- Fixed half of the zero mark for a robot's turning column: a fitter drops a 4 mm setting pin through the column into this piece.
- Datum: the milled seat on the base, 25 mm across, z upward on the axis of its M8 thread, which is 11 mm deep.
- The column's underside passes at z = 114. Its reamed 4 mm hole comes over the same axis at zero.
- The base's round drum and its seal come within 30 mm of the axis.
- The pin may push sideways with 20 N; the mark may give way by 0.05 mm at most.
- Stands in the open, in dust and spatter, and must take the pin after years.
- One per robot, 400 a year.

The mark has to stand close under the column, so the post rises 111 mm from its seat and leaves 3 mm for the column to pass. At that height stiffness sets the diameter. With 18 mm, I is 5,150 mm⁴ and 20 N moves the tip by 20 x 111³ / (3 x 193,000 x 5,150) = 0.009 mm. A 9 mm rod would give 16 times as much, 0.15 mm, and fail.

I turn it from 303 stainless, which cuts freely and needs no coating that would close the pin's hole. The M8 stud is 8 mm long with a 6.4 mm neck behind it, so that the shoulder pulls flat on the seat. Two flats, 16 mm across, take a spanner low on the body. The top steps down to 9 mm, and the hole is reamed to 4 mm, 10 mm deep.

CAD program (build123d, mm):

```python
"""Gauge post, upright along z. z = 0 is the stud's lower end; the seat, the brief's datum, lies at z = 10."""

import math
from collections import namedtuple
from build123d import *

X, Y, Z, ORIGIN = Vector(1, 0, 0), Vector(0, 1, 0), Vector(0, 0, 1), Vector(0, 0, 0)
PITCH = {3: 0.5, 4: 0.7, 5: 0.8, 6: 1, 8: 1.25, 10: 1.5, 12: 1.75, 16: 1.5, 20: 1.5}  # M16 and M20 are fine plug threads
TAP_DRILL = {3: 2.5, 4: 3.3, 5: 4.2, 6: 5, 8: 6.8, 10: 8.5, 12: 10.2, 16: 14.5, 20: 18.5}
BACKLASH = 0.03  # modules off the teeth of a spur gear; this piece has none
SETTING_PIN = 4
DRILL_POINT, REAMING, REAMER_LEAD = 140, 0.25, 0.6
GAUGE_STUD = 10


def frame(point, up, across=None):
    """A plane at a point that looks along up."""
    across = across or (Y if abs(up.X) > 0.99 else X - up * up.X)
    return Plane(origin=point, x_dir=across, z_dir=up)


def at(point, up=Z, across=None):
    return frame(point, up, across).location


def polar(radius, angle):
    return radius * math.cos(math.radians(angle)), radius * math.sin(math.radians(angle))


def outline(points, plane=Plane.XY):
    """A sketch through corners (x, y) or (x, y, radius)."""
    with BuildSketch(plane) as sketch:
        corners = [p[:2] for p in points]
        area = sum(a[0] * b[1] - a[1] * b[0] for a, b in zip(corners, corners[1:] + corners[:1]))
        Polygon(*(corners if area > 0 else corners[::-1]), align=None)
        for radius in {p[2] for p in points if len(p) == 3}:
            fillet([v for v in sketch.vertices() for p in points if p[2:] == (radius,) and math.dist(p[:2], (v.X, v.Y)) < 0.001], radius)
    return sketch.sketch


def slab(points, plane, thick, mode=Mode.ADD, taper=0):
    return extrude(outline(points, plane), amount=thick, mode=mode, taper=taper)


def turned(points, point=ORIGIN, up=Z, mode=Mode.ADD):
    """Revolves corners (radius, height) about an axis."""
    plane = frame(point, up)
    return revolve(outline(points, Plane(plane.origin, plane.x_dir, -plane.y_dir)), Axis(plane.origin, up), mode=mode)


def block(point, up, wide, deep, high, radius, mode=Mode.ADD, across=None, taper=0):
    corners = [(i * wide / 2, j * deep / 2, radius)[:3 if radius else 2] for i, j in ((1, 1), (-1, 1), (-1, -1), (1, -1))]
    return slab(corners, frame(point, up, across), high, mode, taper)


Cut = namedtuple("Cut", "kind points up d depth inner lead through size pitch", defaults=(0, 0, False, None, 0))


def pad(point, up, wide, deep, high, radius=10):
    """A flat face or window, from its floor upward."""
    return Cut("pad", [point], up, 2 * radius, high, size=(wide, deep))


def reamed(points, up, d, depth):
    return Cut("bore", points, up, d, depth)


def drill_depth(cut):
    """How deep the full diameter of a tapped hole's drill goes."""
    return cut.depth + 2.5 * cut.pitch


def tap_drill(cut):
    return TAP_DRILL[cut.d] if cut.pitch == PITCH[cut.d] else cut.d - cut.pitch


def point_length(d):
    return d / 2 / math.tan(math.radians(DRILL_POINT / 2))


def cut_profile(cut):
    """Half the section of what a round cut takes away."""
    r, h, c = cut.d / 2, cut.depth, cut.lead
    if cut.kind == "seat":
        if cut.inner:
            i = cut.inner / 2
            return [(i, 0), (r, 0), (r, h), *([(i - c, h), (i, h - c)] if c else [(i, h)])]
        return [(0, 0), (r, 0), *([(r, h - c), (r + c, h)] if c else [(r, h)]), (0, h)]
    mouth = [(0, 0), *([(r + c, 0), (r, -c)] if c else [(r, 0)])]
    if cut.kind == "tap" and not cut.through:
        core, end = tap_drill(cut), drill_depth(cut)
        return [*mouth, (r, -h), (core / 2, -h), (core / 2, -end), (0, -end - point_length(core))]
    if cut.kind == "bore":
        return [*mouth, (r, -h), (r - REAMING / 2, -h), (r - REAMING / 2, -h - REAMER_LEAD), (0, -h - REAMER_LEAD)]
    return [*mouth, (r, -h), (0, -h)]


def cut_shape(cut):
    """What a cut takes away, about the origin."""
    with BuildPart(mode=Mode.PRIVATE) as shape:
        if cut.kind == "pad":
            block(ORIGIN, Z, *cut.size, cut.depth, cut.d / 2)
        else:
            turned(cut_profile(cut))
    return shape.part


def machine(cuts):
    """Takes faces, seats and holes out of the piece that is being built."""
    faces = [cut for cut in cuts if cut.kind in ("seat", "pad", "back")]
    for kind in (faces, [cut for cut in cuts if cut not in faces]):
        if kind:
            add([at(p, cut.up) * shape for cut, shape in zip(kind, map(cut_shape, kind)) for p in cut.points], mode=Mode.SUBTRACT)


Round = namedtuple("Round", "outside inside chamfer lead grooves", defaults=((), 0.5, None, ()))


def contour(steps, chamfer, inside=False):
    """Corners (radius, z) of a stepped outside or bore, with its projecting edges chamfered."""
    way, points, z = -1 if inside else 1, [], 0
    for k, (d, end) in enumerate(steps):
        for height, near, along in ((z, k - 1, 1), (end, k + 1, -1)):
            proud = way * (d - steps[near][0]) / 2 if 0 <= near < len(steps) else math.inf
            pair = [(d / 2 - way * chamfer, height), (d / 2, height + along * chamfer)][::along]
            points += pair if d and proud > 1.5 * chamfer else [(d / 2, height)]
        z = end
    return points


def outer_contour(shape):
    points = contour(shape.outside, shape.chamfer)
    return [(shape.lead[0] / 2, 0), (points[1][0], shape.lead[1]), *points[2:]] if shape.lead else points


def spun(shape):
    """The body of a turned piece."""
    bore = contour(shape.inside, shape.chamfer, True) or [(0, 0), (0, shape.outside[-1][1])]
    turned(outer_contour(shape) + bore[::-1])
    for d, start, wide in shape.grooves:
        turned([(d / 2, start), (d, start), (d, start + wide), (d / 2, start + wide)], mode=Mode.SUBTRACT)


def half_tooth(module, count, radius, backlash):
    """Half the angle that an involute tooth of 20 degrees takes at a radius, in degrees."""
    involute = lambda a: math.tan(a) - a
    pitch, pressure = module * count / 2, math.radians(20)
    base = pitch * math.cos(pressure)
    return math.degrees((math.pi * module / 2 - backlash) / (2 * pitch) + involute(pressure) - involute(math.acos(min(base / radius, 1))))


def hob(teeth):
    """Cuts spur teeth; one of them stands on +x."""
    m, n = teeth.module, teeth.count
    radii = [m * (n / 2 + k) for k in (-1.25, max(-1, -0.03 * n), 0.1, 1.05)]
    edges = []
    for k in range(n):
        rise, fall, onward = ([polar(r, 360 * (k + i) / n + side * half_tooth(m, n, r, BACKLASH * m)) for r in radii] for i, side in ((0, -1), (0, 1), (1, -1)))
        edges += [Edge.make_line(*rise[:2]), Edge.make_three_point_arc(*rise[1:]), Edge.make_line(rise[3], fall[3]),
                  Edge.make_three_point_arc(*fall[:0:-1]), Edge.make_line(fall[1], fall[0]), Edge.make_line(fall[0], onward[0])]
    gaps = Face(Wire.make_circle(radii[3] + m), [Wire(edges)])
    extrude(Pos(Z * teeth.start) * gaps, amount=teeth.end - teeth.start, dir=Z, mode=Mode.SUBTRACT, clean=False)


GAUGE_SHAPE = Round([(8, 8), (6.4, GAUGE_STUD), (14, 22), (9, 25)])
GAUGE_POST_SHAPE = Round([(8, 8), (6.4, GAUGE_STUD), (18, 116), (9, 121)])


def spanner_flats(d, z):
    return [pad(Vector(side * (d / 2 - 1), 0, z), X * side, d + 8, 8, 2, 3.2) for side in (1, -1)]


GAUGE_POST_CUTS = spanner_flats(18, 20)
GAUGE_HOLES, GAUGE_POST_HOLES = ([reamed([Z * shape.outside[-1][1]], Z, SETTING_PIN, depth)] for shape, depth in ((GAUGE_SHAPE, 25), (GAUGE_POST_SHAPE, 10)))
shape = GAUGE_POST_SHAPE
cuts = GAUGE_POST_CUTS + GAUGE_POST_HOLES
teeth = None

with BuildPart() as piece:
    spun(shape)
    if teeth:
        hob(teeth)
    machine(cuts)

result = piece.part
```
